The hot zone of a laboratory furnace is a stack of ceramic-fibre rings, 398 mm across and 560 mm tall, which needs an upright jacket that sheds about 0.5 kW to the air drawn up outside it. The jacket is joined to a floor plate, the datum for heights, and to two upright angles at its back, 53 mm either side of centre; a removable top plate lies at 560 mm, held by four tie rods whose nuts leave the jacket a circle of 419 mm. Heaters are changed from above with their leads on, so leads in 10 mm sleeves, 28.6 mm either side of the rear centre line and finally 270.5 and 445.5 mm up, must slide in vertically, and 8 mm thermocouples then enter on that line at 197.5, 245, 372.5 and 420 mm; we build 60 a year.

The jacket has to hold light fibre together and still let the heater leads travel down its back. Tie rods hold the top plate, so 0.8 mm sheet is enough. I use 430 stainless, which can stay bare on a warm wall. The blank is laser-cut, rolled to a 399 mm bore and welded along one seam at the front, opposite the opening. The bore leaves 0.5 mm round the fibre.

A slot 72 mm wide runs from 260.5 mm up to the rim and is open there. Closed at the top, it would stop a heater from being lifted out with its leads on. It leaves 2.4 mm beside the sleeves and 5 mm under the lower pair.

The two upper thermocouples pass through the same slot. The two lower ones get their own 10.5 mm holes, 1.25 mm clear all round, so the slot need not reach down to them and the wall below it stays a closed ring.

The part in CadQuery (millimetres):

```python
"""Casing wall. The slot at its back is open at the rim: a module's leads go down it."""

from math import asin, cos, degrees, radians
import cadquery as cq

HALF = 265  # half the furnace cabinet's width and depth; here only the reach of the cuts at the back
BASE_TOP = 277
BASE_T = 1.5
DECK_TOP = BASE_TOP + BASE_T
TUBE = 20
CASING_Z, CASING_BORE, CASING_T = DECK_TOP + 2 * TUBE, 399, 0.8
HEARTH_H = 110
ZONE_H = 175
THROAT_H = 100
CASING_CLEAR = 2
HEARTH_Z = CASING_Z + BASE_T
ZONE_ZS = [HEARTH_Z + HEARTH_H + k * ZONE_H for k in range(2)]
CASING_H = HEARTH_H + 2 * ZONE_H + THROAT_H
WIRE_D = 1.8
SPIRAL_D = 14
SPIRALS = 28
COIL_R = 133
COIL_H = 146
SPIRAL_R, COIL_UP = (SPIRAL_D - WIRE_D) / 2, (ZONE_H - COIL_H) / 2
SPIRAL_STEP = 360 / (SPIRALS + 1)  # one place at the back stays empty: the thermocouples pass there, 14 from the nearest wire
COIL_START = 90 - SPIRAL_STEP + degrees(asin(SPIRAL_R / COIL_R / cos(radians(SPIRAL_STEP))))  # the two tails lie evenly about x = 0
CASING_SLOT = 72
LEAD_X = COIL_R * cos(radians(COIL_START)) + SPIRAL_R
ZONE_LEADS = [(side * LEAD_X, COIL_UP + COIL_H) for side in (1, -1)]
SLEEVE_D = 10
PROBE_HOLE = 8.5
PROBE_UPS = (ZONE_H / 2, 135)  # for the controller, for the limiter


def ring(outside, bore, plane="XY"):
    return cq.Workplane(plane).circle(outside / 2).circle(bore / 2)


def rear_holes(places, d, start=0):
    """Holes toward +y from y = start, at these places across and up."""
    return cq.Workplane("XZ", origin=(0, start, 0)).pushPoints(places).circle(d / 2).extrude(-HALF)


LEADS = [(x, z + up) for z in ZONE_ZS for x, up in ZONE_LEADS]
CASING_PROBES = [(0, HEARTH_H + up) for up in PROBE_UPS]
CASING_SLOT_Z, CASING_SLOT_R = LEADS[0][1] - SLEEVE_D - HEARTH_Z, 5

slot = (
    cq.Workplane("XZ")
    .center(0, CASING_SLOT_Z + CASING_H / 2)
    .rect(CASING_SLOT, CASING_H)
    .extrude(-HALF)
    .edges("|Y")
    .fillet(CASING_SLOT_R)
)

wall = (
    ring(CASING_BORE + 2 * CASING_T, CASING_BORE)
    .extrude(CASING_H)
    .cut(rear_holes(CASING_PROBES, PROBE_HOLE + CASING_CLEAR))
    .cut(slot)
)

result = wall
```
